Two of these hold the turning parts of a conveyor drive head between them; the same piece must serve left and right. Sizes run from the head's middle: x along the belt, y outward, heights down from the belt top.

- Drive bearing: 47 × 12 mm, 69 mm down, inner face at y 16.5. The plate must come off it by hand.
- Gearmotor: 47 mm spigot and four M6 on a 43 mm square, at y 34.
- Roller pins: 8 mm, x ±58.9, 11.2 mm down, ending at y 20. Rollers and washers reach y 14.
- Tension axle: x 29 on one side of the head, ending at y 24, with 8 mm flats. It moves from 39 to 26.5 mm down, drawn by an M4 screw from above at y 19.5.
- Housing below: deck at 24 mm; window at least 79.2 mm wide down to 81 mm, then narrowing at 45° to 48.2 mm at its floor, at 96.5 mm. M6 threads at x ±52, y 27, one with an 8 mm sleeve.
- Guide above: seat at 6.2 mm, M5 at x ±35.5, y 25.
- Slide plate under the belt: its wings, 45.5 mm long and 2 mm thick, reach y 17.55 and rest on the plate 8.3 mm down.

A pin loads the plate with up to 387 N, the motor with 9.5 N·m. We need 6,000 a year.

At 6,000 a year, with this many seats in one piece, I die-cast the plate in A380 and machine the seats. It is T-shaped: a 144 mm band on top rests on the deck, and a tongue 78.4 mm wide carries the bearing.

The plate is 19.8 mm thick, from y 14.2 to 34. Pockets from the inner face keep the casting's sections fairly even. They leave an outer wall of 3.5 mm or more, but only 1.6 mm at the tightest spot behind the band's bevelled outer corners.

The 47 mm seat is bored right through. The plate therefore slides off its bearing, and the outer 3 mm of the bore, behind its bevel, centres the motor's spigot. A circlip groove between them holds the bearing.

The pin holes are blind and end at y 20.6, so the pins are trapped with 0.6 mm to spare. They are reamed to 8.02 mm for a slip fit.

Turned round for the other side, the plate needs its axle slot at the opposite x, so it has one at x 29 and one at −29. Each is 8.2 mm wide and 23.1 mm long, for 12.5 mm of travel.

The model, in CadQuery:

```python
"""Side plate. One plate serves both sides, so it has a take-up slot toward each end. Its seat is bored through: it slides off its bearing by hand."""

import math
import cadquery as cq

BELT_Z = 100                    # belt top over the undersides of the heads
BELT_T = 2.2
HUB_Z = -69
ROLLER_D = 18
ROLLER_X, ROLLER_Z = 58.9, -BELT_T - ROLLER_D / 2
PIN_D = 8
PIN_L = 40
PIN_SLIP = 8.02
BEARING_D = 47
BEARING_W = 12
CLIP_D = 49.5
CLIP_GROOVE = 1.85
SNUB_X = 29
SNUB_TRAVEL = (-39, -26.5)                           # 13 mm of belt; every belt is slack at the lower end
AXLE_L = 48
AXLE_FLATS = 8
GUIDE_SLOT_W, GUIDE_SLOT_R, GUIDE_SLOT_Y = AXLE_FLATS + 0.2, 3, AXLE_L / 2 + 0.4
GUIDE_SLOT_L, GUIDE_SLOT_Z = SNUB_TRAVEL[1] - SNUB_TRAVEL[0] + 10.6, sum(SNUB_TRAVEL) / 2
TAKE_UP_Y, TAKE_UP_SEAT, TAKE_UP_BORE, TAKE_UP_HOLE = 19.5, -10.7, 7.5, 4.5    # M4
SLEEVE_L = 8
SLEEVE_SEAT = 8
SLEEVE_SHORT = 2.5                                   # of it lie in the housing below, the rest in the side plate
LONG_SEAT = SLEEVE_L - SLEEVE_SHORT + 0.5
LEAD_IN = 0.3
HEAD_L, HEAD_W = 144, 68
BEVEL_L, BEVEL_W = 13, 11.5
PLATE_TOP = -6.2
SPLIT_Z = -24
PLATE_IN = 14.2                 # inner face of a side plate
TONGUE_X, TONGUE_KNEE, TONGUE_FOOT_X, TONGUE_FOOT = 39.2, -81, 24, -96.2
TONGUE_ROOT_R = 3
SEAT_Y = 16.5                   # inner face of a hub bearing
CLIP_Y = SEAT_Y + BEARING_W
FLANGE = 43                     # square of the four M6 holes for a gearmotor flange
PIN_END = PIN_L / 2 + 0.6
BOLT_X, BOLT_Y, BOLT_SEAT, BOLT_BORE = 52, 27, -12.7, 10.6
CHEEK_SCREW_X, CHEEK_SCREW_Y, CHEEK_TAP = 35.5, 25, 13.2
NOSE_STEP_X, NOSE_STEP_Y = 67, 17.5
REBATE_X, REBATE_Y, REBATE_DEPTH = 23, 17.8, 2.1     # for the slide plate
TOP_CORE = (27.5, 27.8)                              # lightens the side plate behind a take-up screw
WALL = 3.5
STOCK = 0.4
CAST_EDGE = 0.6                 # bevel along the tops of housing and side plate
POCKET_DRAFT = 2.4
SIDES = (1, -1)
FLANGE_HOLES = [(a * FLANGE / 2, HUB_Z + b * FLANGE / 2) for a in SIDES for b in SIDES]
PIN_HOLES = [(a * ROLLER_X, ROLLER_Z) for a in SIDES]
TAKE_UPS = [(a * SNUB_X, TAKE_UP_Y) for a in SIDES]
BOLTS = [(a * BOLT_X, BOLT_Y) for a in SIDES]
CHEEK_SCREWS = [(a * CHEEK_SCREW_X, CHEEK_SCREW_Y) for a in SIDES]

# Workplanes on the faces of the plate, each facing out of it
INNER_FACE = cq.Workplane("XZ", origin=(0, PLATE_IN, 0))
OUTER_FACE = cq.Workplane(cq.Plane((0, HEAD_W / 2, 0), (-1, 0, 0), (0, 1, 0)))
TOP_FACE = cq.Workplane("XY", origin=(0, 0, PLATE_TOP))


def tan(degrees):
    return math.tan(math.radians(degrees))


def both_sides(half):
    """A symmetric outline from its right half."""
    return [*half, *((-u, v) for u, v in reversed(half) if u)]


def outline(points, radius=0):
    """A flat wire through the points, with rounded corners."""
    turning = sum(a[0] * b[1] - a[1] * b[0] for a, b in zip(points, [*points[1:], points[0]]))
    wire = cq.Wire.makePolygon(points if turning > 0 else points[::-1], close=True)
    return wire.fillet2D(radius, wire.Vertices()) if radius else wire


def drafted(wire, height, draft):
    """A solid that rises from the inner face into the plate and narrows by the draft."""
    end = wire.offset2D(-height * tan(draft), "intersection")[0].translate(cq.Vector(0, 0, height))
    inner = cq.Plane((0, PLATE_IN, 0), (-1, 0, 0), (0, 1, 0))
    return cq.Workplane(obj=cq.Solid.makeLoft([wire, end]).moved(inner.location))


def core(end_r, mouth_r, depth):
    """A tapered core below Z = 0."""
    return cq.Solid.makeCone(mouth_r, end_r, depth, cq.Vector(0, 0, 0), cq.Vector(0, 0, -1))


def reamed_seat(d, depth, point=True):
    """A reamed hole below Z = 0 with a lead-in; it ends in the drill's point, or flat."""
    profile = [(0, 0), (d / 2 + LEAD_IN, 0), (d / 2, -LEAD_IN), (d / 2, -depth), (0, -depth - point * d / 2 * tan(31))]
    return cq.Workplane("XZ").polyline(profile).close().revolve(360, (0, 0, 0), (0, 1, 0)).val()


def sink(body, face, points, tool):
    """Cut the tool into the body at each point of a workplane."""
    return body.copyWorkplane(face).pushPoints(points).cutEach(lambda loc: tool.moved(loc), True)


def plate_outline(grow=0):
    """A band along the top, and a tongue that carries the bearing."""
    slant = grow * tan(22.5)
    return both_sides([(HEAD_L / 2 + grow, PLATE_TOP + grow), (HEAD_L / 2 + grow, SPLIT_Z - grow), (TONGUE_X + grow, SPLIT_Z - grow),
                       (TONGUE_X + grow, TONGUE_KNEE - slant), (TONGUE_FOOT_X + slant, TONGUE_FOOT - grow)])


def rounded_plate_outline(grow=0):
    wire = outline(plate_outline(grow))
    return wire.fillet2D(TONGUE_ROOT_R, [v for v in wire.Vertices() if abs(v.Y - SPLIT_Z + grow) < 0.01 and abs(v.X) < BOLT_X])


def side_plate_casting():
    """Pocketed from the inner face."""
    thick = HEAD_W / 2 - PLATE_IN
    deep = thick - WALL
    middle = both_sides([(22, -10.5), (22, -41.5), (18, -42), (15, -46), (7, -42.3)])
    pockets = [    # outline, depth, draft
        ([(27.3, -47.6), (35.9, -47.6), (35.9, -79.5), (28, -87), (26.5, -85), (27.7, -76), (27.7, -62), (25, -55), (27.3, -51.5)], deep, POCKET_DRAFT),
        ([(34.5, -10.5), (52.5, -10.5), (52.5, -17.3), (59, -17.3), (59, -21.3), (34.5, -21.3)], 5.2, 4.3),
        ([(39.5, -10.5), (44.6, -10.5), (44.6, -15), (46.7, -15), (46.7, -21.3), (39.5, -21.3)], deep, POCKET_DRAFT),
        ([(57.5, -17.1), (66.5, -17.1), (66.5, -21.3), (57.5, -21.3)], 11.5, 3),
        ([(65, -9.5), (69.2, -9.5), (69.2, -20.8), (65, -20.8)], 7, 3.6)]
    slot_x, slot_z = GUIDE_SLOT_W / 2 - STOCK, GUIDE_SLOT_L / 2 - STOCK
    slot = [(SNUB_X + a * slot_x, GUIDE_SLOT_Z + b * slot_z) for a, b in ((1, 1), (-1, 1), (-1, -1), (1, -1))]

    casting = drafted(rounded_plate_outline(0.3 + thick * tan(1.2)), thick, 1.2)
    for side in SIDES:
        bevel = [(side * (HEAD_L / 2 - BEVEL_L), HEAD_W / 2), (side * (HEAD_L / 2 + BEVEL_L), HEAD_W / 2), (side * (HEAD_L / 2 + BEVEL_L), HEAD_W / 2 - 2 * BEVEL_W)]
        casting = casting.cut(cq.Workplane("XY").polyline(bevel).close().extrude(-BELT_Z))
    casting = (
        casting.edges()
        .filter(lambda edge: edge.Center().z > PLATE_TOP and edge.Center().y > CHEEK_SCREW_Y)
        .chamfer(CAST_EDGE + 0.3)
    )
    for side in SIDES:
        for corners, depth, draft in pockets:
            casting = casting.cut(drafted(outline([(side * x, z) for x, z in corners], 1), depth, draft))
        casting = casting.cut(drafted(outline([(side * x, z) for x, z in slot], GUIDE_SLOT_R - STOCK), deep, POCKET_DRAFT))
    casting = casting.cut(drafted(outline(middle, 1), deep, POCKET_DRAFT))

    casting = sink(casting, OUTER_FACE, [(0, HUB_Z)], core(BEARING_D / 2 - 1.2, BEARING_D / 2 - 0.4, thick))
    casting = sink(casting, OUTER_FACE, FLANGE_HOLES, core(1.6, 2.35, 16))
    casting = sink(casting, INNER_FACE, PIN_HOLES, core(PIN_D / 2 - 0.9, PIN_D / 2 - 0.4, 6))
    top = cq.Workplane("XY", origin=(0, 0, PLATE_TOP + 1))
    casting = sink(casting, top, BOLTS, core(BOLT_BORE / 2 - 0.9, BOLT_BORE / 2 - 0.4, PLATE_TOP - BOLT_SEAT + 0.6))
    casting = sink(casting, top, BOLTS, core(2.3, 3.1, 16.5))
    casting = sink(casting, top, CHEEK_SCREWS, core(1.35, 2, 14.5))
    casting = sink(casting, top, TAKE_UPS, core(TAKE_UP_BORE / 2 - 0.85, TAKE_UP_BORE / 2 - 0.4, PLATE_TOP - TAKE_UP_SEAT + 0.6))
    casting = sink(casting, top, TAKE_UPS, core(1.35, 2.05, 13.5))
    return sink(casting, top, [(side * TOP_CORE[0], TOP_CORE[1]) for side in SIDES], core(2.2, 2.9, 13))


thick = HEAD_W / 2 - PLATE_IN
piece = side_plate_casting().intersect(
    cq.Workplane("XZ").placeSketch(cq.Sketch().face(rounded_plate_outline())).extrude(-HEAD_W)
)
for face in (OUTER_FACE, INNER_FACE):    # H7 seat of the 6005
    piece = piece.copyWorkplane(face).pushPoints([(0, HUB_Z)]).cskHole(BEARING_D, BEARING_D + 1, 90, thick)
piece = piece.cut(cq.Workplane("XZ", origin=(0, CLIP_Y, HUB_Z)).circle(CLIP_D / 2).extrude(-CLIP_GROOVE))
piece = piece.copyWorkplane(OUTER_FACE).pushPoints(FLANGE_HOLES).cskHole(6, 7.2, 90, thick)    # M6
piece = sink(piece, INNER_FACE, PIN_HOLES, reamed_seat(PIN_SLIP, PIN_END - PLATE_IN, point=False))
piece = piece.cut(
    cq.Workplane("XZ", origin=(0, GUIDE_SLOT_Y, 0))
    .pushPoints([(side * SNUB_X, GUIDE_SLOT_Z) for side in SIDES])
    .rect(GUIDE_SLOT_W, GUIDE_SLOT_L)
    .extrude(GUIDE_SLOT_Y)
    .edges("|Y")
    .fillet(GUIDE_SLOT_R)
)
piece = (
    piece.copyWorkplane(TOP_FACE)
    .pushPoints(TAKE_UPS)
    .cboreHole(TAKE_UP_HOLE, TAKE_UP_BORE, PLATE_TOP - TAKE_UP_SEAT, PLATE_TOP - SPLIT_Z)
)
piece = (
    piece.copyWorkplane(TOP_FACE)
    .pushPoints(BOLTS)
    .cboreHole(6.6, BOLT_BORE, PLATE_TOP - BOLT_SEAT, PLATE_TOP - SPLIT_Z)
)
underside = cq.Workplane(cq.Plane((BOLT_X, BOLT_Y, SPLIT_Z), (1, 0, 0), (0, 0, -1)))
piece = sink(piece, underside, [(0, 0)], reamed_seat(SLEEVE_SEAT, LONG_SEAT))
piece = piece.copyWorkplane(TOP_FACE).pushPoints(CHEEK_SCREWS).hole(5, CHEEK_TAP)    # M5
piece = piece.cut(
    cq.Workplane("XY", origin=(0, 0, PLATE_TOP))
    .rect(2 * REBATE_X, 2 * REBATE_Y)
    .extrude(-REBATE_DEPTH)
    .edges("|Z")
    .fillet(3)
)
piece = piece.cut(
    cq.Workplane("XY", origin=(0, 0, SPLIT_Z))
    .pushPoints([(side * HEAD_L / 2, 0) for side in SIDES])
    .box(HEAD_L - 2 * NOSE_STEP_X, 2 * NOSE_STEP_Y, BELT_Z)
)

result = piece
```
